- This part drives a robot's wheel gear from a small gear motor, at 200 rpm, in both directions.
- Datum: the motor's front face, z along its shaft.
- Shaft: 8 mm, ending at z = 22. A flat 3 mm from the axis runs from z = 6 to 22.
- Wheel gear: 64 teeth, module 1.25, 20° pressure angle, teeth from z = 16 to 24, centres 55 mm apart. The pair must reduce 200 rpm to 75.
- Below lies a recess floor at z = 5.5. Four 7 mm screw heads stand on it, on a 32 mm circle, up to z = 9.5.
- The case leaves a radius of 19 mm, and ends at z = 27.
- Torque: 1.5 N m rated, 3.2 N m at the current limit.
- Greased for life in a closed case. Eighty are needed each year.

The speeds ask for 64 × 75 / 200 = 24 teeth, which gives a 30 mm pitch circle and 32.5 mm over the tips. At 3.2 N m the teeth carry 3.2 / 0.015 = 213 N. Over the gear's 8 mm width that is about 213 / (8 × 1.25 × 0.34) = 63 MPa, modest for C45 without hardening.

The blank is turned on the bar and the teeth are hobbed. They are 9.5 mm wide and overlap the gear by 0.5 mm on one side and 1 mm on the other, so small errors along the shaft don't narrow the contact.

The other 9.5 mm is a 20 mm hub. It passes between the motor's screw heads with 2.5 mm to spare, and it lies below the tooth roots, so the hob can run out over it. An M5 set screw goes through its wall and bears on the shaft's flat. The bore is 8.02 mm with a lead-in.

The model, in FreeCAD:

```python
"""Pinion. Its z = 0 is the hub's free end, which sits 6 mm above the motor's front face."""

import math
import FreeCAD as App
import Part
from FreeCAD import Vector

MODULE = 1.25
PINION_TEETH = 24
PRESSURE_ANGLE = 20
BACKLASH = 0.1
MOTOR_SHAFT = 8
PINION_HUB_D = 20
PINION_L = 19
PINION_FACE = 9.5
PINION_SCREW = 6.5
LEAD_IN = 0.5  # of the bore, at the hub's free end


def sin(degrees):
    return math.sin(math.radians(degrees))


def cos(degrees):
    return math.cos(math.radians(degrees))


def tan(degrees):
    return math.tan(math.radians(degrees))


def polar(radius, degrees):
    return Vector(radius * cos(degrees), radius * sin(degrees), 0)


def spur(teeth):
    """Involute outline with a tooth on +x."""
    pitch = MODULE * teeth / 2
    base, tip, root = pitch * cos(PRESSURE_ANGLE), pitch + MODULE, pitch - 1.25 * MODULE

    def half(radius):
        roll = math.acos(min(base / radius, 1))
        return math.degrees((math.pi * MODULE / 2 - BACKLASH) / 2 / pitch + tan(PRESSURE_ANGLE) - math.tan(roll) + roll) - PRESSURE_ANGLE

    start = max(base, pitch - MODULE)
    flank = [(r, half(r)) for r in (start, (start + tip) / 2, tip)]
    foot = flank[0][1] + math.degrees(0.12 * MODULE / root)
    outline = []
    for k in range(teeth):
        turn, step = 360 * k / teeth, 360 / teeth
        rising, falling = ([polar(r, turn + side * a) for r, a in flank] for side in (-1, 1))
        outline += [
            Part.LineSegment(polar(root, turn - foot), rising[0]),
            Part.Arc(*rising),
            Part.LineSegment(rising[-1], falling[-1]),
            Part.Arc(*reversed(falling)),
            Part.LineSegment(falling[0], polar(root, turn + foot)),
            Part.LineSegment(polar(root, turn + foot), polar(root, turn + step - foot)),
        ]
    return Part.Face(Part.Wire([curve.toShape() for curve in outline]))


def lead_in(bore):
    return Part.makeCone(bore / 2 + LEAD_IN, bore / 2 - LEAD_IN, 2 * LEAD_IN)


pinion = spur(PINION_TEETH).translated(Vector(0, 0, PINION_L - PINION_FACE)).extrude(Vector(0, 0, PINION_FACE))
pinion = pinion.fuse(Part.makeCylinder(PINION_HUB_D / 2, PINION_L)).removeSplitter()
pinion = pinion.cut(Part.makeCylinder((MOTOR_SHAFT + 0.02) / 2, PINION_L))
pinion = pinion.cut(lead_in(MOTOR_SHAFT))
pinion = pinion.cut(Part.makeCylinder(5 / 2, PINION_HUB_D, Vector(0, 0, PINION_SCREW), Vector(1, 0, 0)))  # M5

result = pinion
Part.show(result)
```
